The hub joins a robot's arm tube to the turning case of its gearbox. 120 are needed a year.

- Datum: on the drive axis in the hub's outer face; x toward the elbow, y outward, z up, with the arm level.
- Gearbox case: 95 mm across, ending at y = -3. Its 116 mm flange faces outward at y = -38, with sixteen M4 threads on a 106 circle, the first at 11.25° from x. A radial slot for a 5 mm dowel lies at x = -53.
- The fixed bracket's face is at y = -73.
- Arm tube: 65 outside, 61 bore. Its end is centred on (87.3, -13.8, 0), and it runs level, 29° from x toward -y.
- A setting gauge needs a 5 mm hole facing the bracket at x 59, z 22.
- A hose clip needs two M4 threads, 22 mm apart, on the hub's outer side near the tube.
- The arm must come off from outside and go back at one angle only.
- Load: 180 Nm about the axis; 450 N at the elbow, 584 mm from the tube's end.

The arm should come off without disturbing the drive, so all sixteen M4 screws go in from the outer face, through 38 mm of hub into the gearbox's flange. At about 3 kN each and a friction of 0.15 they hold 16 · 3000 · 0.15 · 0.053 = 380 Nm, twice the peak. The 95 mm bore centres the hub, and one pressed dowel fixes its angle. A 117 mm recess, 11 mm deep, swallows the flange.

The tube slides over a spigot of 60.6 mm, which leaves 0.2 mm of glue all round. The spigot is 65 mm long and bored to 54. Its section of 8070 mm³ sees 263 Nm, or 33 MPa.

The body is 124 mm across and 49 thick. Flats lead from the ring into a round collar at the tube. I mill it from 6061-T6 block: seat, dowel hole and gauge hole first, then the slanted spigot.

CAD program (CadQuery, mm):

```python
"""Hub."""

from math import cos, radians, sin, tan
import cadquery as cq

AXIS_X = -100  # the drive axis; like WALL_Y, HUB_Y and TUBE_END_X it is measured from the robot's middle
LEAD = 0.5  # lead-in of bores and spigots
DOWEL_PRESS = 0.02  # undersize of the reamer for a pressed pin
BOND = 0.4
PITCH = {4: 0.7, 5: 0.8, 6: 1.0, 12: 1.75}
CLEARANCE = {4: 4.5, 5: 5.5, 6: 6.6}
COUNTERBORE = {4: (7.5, 4.5), 5: (10, 5.5), 6: (11, 7)}
WALL_Y = 205
GEAR_D = 95
GEAR_FLANGE_D, GEAR_FLANGE_Z = 116, (27, 35)
TUBE_D, TUBE_BORE, TUBE_L, TUBE_SLANT = 65, 61, 545, 29  # the length is from shoulder to shoulder
TUBE_END_X = 464
SPIGOT_L, SPIGOT_BORE = 65, 54
SPIGOT_D = TUBE_BORE - BOND
TUBE_WAY = cq.Vector(cos(radians(TUBE_SLANT)), -sin(radians(TUBE_SLANT)), 0)
TUBE_SIDE = cq.Vector(sin(radians(TUBE_SLANT)), cos(radians(TUBE_SLANT)), 0)
HUB_Y, HUB_D, HUB_T = 278, 124, 49
HUB_PCD, HUB_SCREWS = 106, 16  # M4 from outside, so an arm comes off while its drive stays
HUB_DOWEL = 5
HUB_DOWEL_IN = 8
HUB_DOWEL_AT = (-HUB_PCD / 2, 0)
GAUGE_HOLE, GAUGE_HOLE_L, GAUGE_HOLE_AT = 5, 8, (59, 22)  # in the inner face; the setting gauge spans from a pin on the fixed bracket to this hole when the arm is level
HUB_RECESS = GEAR_FLANGE_D + 1
HUB_RECESS_L = GEAR_FLANGE_Z[1] - (HUB_Y - HUB_T - WALL_Y)
HUB_TAPER, HUB_TAPER_END = 20.5, 95
HUB_STEP_X, HUB_STEP, HUB_FLAT_HALF, HUB_LAND = 59, 2, 28, 0.5
HUB_BEVEL, HUB_BEVEL_ANGLE = [(25, 57), (HUB_STEP_X, 38)], 30
HUB_INNER_FACET = (40, 20, -28)  # its corners: x on the flank, z on the inner face, y on the shoulder
HUB_CLIP_HOLES, HUB_CLIP_THREAD = [(22, 11), (22, -11)], 7  # M4 for a hose clip
HUB_COLLAR, HUB_CHAMFER = 3, 1  # the round band between facets and tube; the edge of the outer face
HUB_SOCKET = cq.Vector(TUBE_END_X - AXIS_X, -HUB_Y, 0) - TUBE_WAY * TUBE_L
HUB_END = HUB_SOCKET - TUBE_WAY * HUB_COLLAR
FAR = 400


def polar(r, angle):
    return (r * cos(radians(angle)), r * sin(radians(angle)))


def circle_of(pcd, count, first=0):
    return [polar(pcd / 2, first + 360 * i / count) for i in range(count)]


def seat(work, d, depth, lead=LEAD):
    """A bore with its lead-in."""
    return work.cskHole(d, d + 2 * lead, 90, depth)


def tapped(work, d, depth):
    """A blind thread, drilled three pitches deeper."""
    return work.cboreHole(d - PITCH[d], d, depth, depth + 3 * PITCH[d])


def counterbored(work, d, depth):
    return work.cboreHole(CLEARANCE[d], *COUNTERBORE[d], depth)


def spigot_section(d, bore, length):
    """Half a section through the spigot's axis, as (radius, z)."""
    return [(bore / 2, 0), (d / 2, 0), (d / 2, length - LEAD), (d / 2 - LEAD, length), (bore / 2, length)]


HUB_INSIDE = cq.Plane((0, -HUB_T, 0), xDir=(1, 0, 0), normal=(0, -1, 0))
HUB_OUTSIDE = cq.Plane((0, 0, 0), xDir=(1, 0, 0), normal=(0, 1, 0))
HUB_SHOULDER = cq.Plane(HUB_SOCKET, xDir=TUBE_SIDE, normal=TUBE_WAY)
HUB_HOLES = circle_of(HUB_PCD, HUB_SCREWS, 180 / HUB_SCREWS)


def hub_flank(x):
    """Half the hub's height where it tapers toward the tube."""
    return HUB_D / 2 / cos(radians(HUB_TAPER)) - x * tan(radians(HUB_TAPER))


def hub_outline():
    x, z = polar(HUB_D / 2, 90 - HUB_TAPER)
    neck = hub_flank(HUB_TAPER_END)
    return (
        cq.Workplane(HUB_INSIDE)
        .moveTo(x, z)
        .threePointArc((-HUB_D / 2, 0), (x, -z))
        .lineTo(HUB_TAPER_END, -neck)
        .lineTo(HUB_TAPER_END + TUBE_D, -neck)
        .lineTo(HUB_TAPER_END + TUBE_D, neck)
        .lineTo(HUB_TAPER_END, neck)
        .close()
    )


def hub_facet(angle):
    """A flat that rises from the step in the hub's face to the collar's rim, at that angle round the rim; x points to the tube."""
    out = TUBE_SIDE * cos(radians(angle)) + cq.Vector(0, 0, sin(radians(angle)))
    rim = HUB_END + out * (TUBE_D / 2 + HUB_LAND)
    start = cq.Vector(HUB_STEP_X, -HUB_STEP, HUB_FLAT_HALF * ((angle > 0) - (angle < 0)))
    normal = TUBE_WAY.cross(out).cross(rim - start).normalized()
    along = normal.cross(cq.Vector(0, 0, 1))
    return cq.Plane(start, xDir=along, normal=normal)


def hub_inner_corners(side):
    """The facet that takes off the inner corner beside the tube, above (1) or below (-1)."""
    x, z, y = HUB_INNER_FACET
    shoulder = lambda y: HUB_END.x + (y - HUB_END.y) * tan(radians(TUBE_SLANT))
    return [
        cq.Vector(x, -HUB_T, side * hub_flank(x)),
        cq.Vector(shoulder(-HUB_T), -HUB_T, side * z),
        cq.Vector(shoulder(y), y, side * hub_flank(shoulder(y))),
    ]


def hub_inner_facet(side):
    a, b, c = hub_inner_corners(side)
    return cq.Plane(b, xDir=c - b, normal=(b - a).cross(c - a) * side)


def hub_bevel(side):
    """The bevel along the face's edge, above (1) or below (-1); x points to the tube."""
    a, b = (cq.Vector(x, 0, side * z) for x, z in HUB_BEVEL)
    out = (b - a).cross(cq.Vector(0, side, 0)).normalized()
    normal = out * cos(radians(HUB_BEVEL_ANGLE)) + cq.Vector(0, sin(radians(HUB_BEVEL_ANGLE)), 0)
    return cq.Plane(b, xDir=b - a, normal=normal)


def above(plane):
    """All that lies above a plane."""
    return cq.Workplane(plane).box(FAR, FAR, FAR, centered=(True, True, False))


def ahead(plane):
    """What lies above a plane, from its origin on along x."""
    return cq.Workplane(plane).box(FAR, FAR, FAR, centered=(False, True, False))


def behind(plane, x):
    """What lies above a plane, up to that x."""
    return cq.Workplane(plane).center(x - FAR, 0).box(FAR, FAR, FAR, centered=(False, True, False))


hub = hub_outline().extrude(-HUB_T - TUBE_D)
hub = hub.cut(above(cq.Plane(HUB_END, xDir=TUBE_SIDE, normal=TUBE_WAY)))
hub = hub.cut(behind(HUB_OUTSIDE, HUB_STEP_X + 1))
hub = hub.edges("%CIRCLE").edges(">Y").chamfer(HUB_CHAMFER)
for angle in (0, 45, -45):
    hub = hub.cut(ahead(hub_facet(angle)))
for side in (1, -1):
    hub = hub.cut(behind(hub_bevel(side), 2))
for side in (1, -1):
    hub = hub.cut(above(hub_inner_facet(side)))
hub = tapped(hub.copyWorkplane(cq.Workplane(hub_facet(0))).pushPoints(HUB_CLIP_HOLES), 4, HUB_CLIP_THREAD)

collar = cq.Workplane(HUB_SHOULDER).circle(TUBE_D / 2).extrude(-HUB_COLLAR)
spigot = (
    cq.Workplane(cq.Plane(HUB_SOCKET, xDir=TUBE_SIDE, normal=(0, 0, -1)))
    .polyline(spigot_section(SPIGOT_D, SPIGOT_BORE, SPIGOT_L))
    .close()
    .revolve(360, (0, 0), (0, 1))
)
hub = hub.union(collar).union(spigot)

inside = cq.Workplane(HUB_INSIDE)
recess = inside.workplane(offset=-HUB_RECESS_L)
hub = hub.copyWorkplane(inside).hole(HUB_RECESS, HUB_RECESS_L)
hub = seat(hub.copyWorkplane(recess), GEAR_D, HUB_T)
hub = seat(hub.copyWorkplane(recess).pushPoints([HUB_DOWEL_AT]), HUB_DOWEL - DOWEL_PRESS, HUB_DOWEL_IN + 2)
hub = seat(hub.copyWorkplane(inside).pushPoints([GAUGE_HOLE_AT]), GAUGE_HOLE, GAUGE_HOLE_L)
hub = counterbored(hub.copyWorkplane(cq.Workplane(HUB_OUTSIDE)).pushPoints(HUB_HOLES), 4, HUB_T)

result = hub
```
